- Job: locks a rolling battery case home in a cart, and comes off for service with one tool.
- Datum: an M10 thread in the middle of a 50 x 50 bar's front end.
- The case's rail ends in the same plane as the bar. Its end face covers 33 to 73 inboard and 31 to 81 above the datum.
- A fixed post has its side face 25 outboard, reaching 12 forward of that plane.
- Behind the case a rubber buffer of 210 N/mm must be held squeezed by 2.
- Shock: the 520 kg case may push forward at 1 g, shared by two keepers.
- 80 a year.

A single bolt is quickest to undo, but a plate on one bolt can swing. I let its outer edge lie against the post, which stops it turning.

The plate is 75 x 70. It covers the bar's end and reaches 50 inboard and 45 up, so it overlaps the rail's end by 17 x 14. Tightening the bolt draws the rail home and squeezes the buffer with 420 N.

Shock adds 520 x 9.81 / 2 = 2.6 kN, so about 3 kN presses on the overlap, some 56 from the bolt's axis. It pushes the plate off the bar, so only the bolt holds it, and the plate bends across the bolt's hole with 168 N m. About 60 of its width is left there, and in 12.7 plate the stress is near 104 MPa. The plate heels on the bar's far edge, some 34 beyond the bolt, which so pulls with 3 x (56 + 34) / 34 = 8 kN. An M10 bolt of class 8.8 has a proof load of 33 kN.

S235 cut by laser is enough. The 11 hole clears the bolt, and the two inboard corners are rounded because hands work there.

The part in build123d (millimetres):

```python
"""Battery keeper. Bolted to a runner's front end, it draws the case's rail home against the buffer; the post keeps it from turning.

x points outboard and y up; the origin is on the bolt's axis in the plate's middle, 6.35 ahead of the bar's end.
"""

from build123d import *

PLATE = 12.7
RUNNER = 50
KEEPER = (75, 70)
CLEAR = {3: 3.4, 4: 4.5, 5: 5.5, 6: 6.6, 8: 9, 10: 11, 12: 13.5, 16: 17.5, 20: 22}


def cut_plate(corners, thickness, holes=(), notches=(), rounds=()):
    """A flat piece about its middle plane. holes: x, y, d; notches: x, y, width, height; rounds: x, y, r of corners."""
    with BuildPart() as part:
        with BuildSketch() as outline:
            Polygon(*corners, align=None)
            for x, y, r in rounds:
                fillet(outline.vertices().sort_by_distance((x, y, 0))[0], r)
            for x, y, w, h in notches:
                with Locations((x, y)):
                    Rectangle(w, h, mode=Mode.SUBTRACT)
            for x, y, d in holes:
                with Locations((x, y)):
                    Circle(d / 2, mode=Mode.SUBTRACT)
        extrude(amount=thickness / 2, both=True)
    return part.part


def oblong(x0, x1, y0, y1):
    return [(x0, y0), (x1, y0), (x1, y1), (x0, y1)]


(w, h), r = KEEPER, RUNNER / 2

result = cut_plate(oblong(r - w, r, -r, h - r), PLATE, [(0, 0, CLEAR[10])], rounds=[(r - w, y, 5) for y in (-r, h - r)])
```
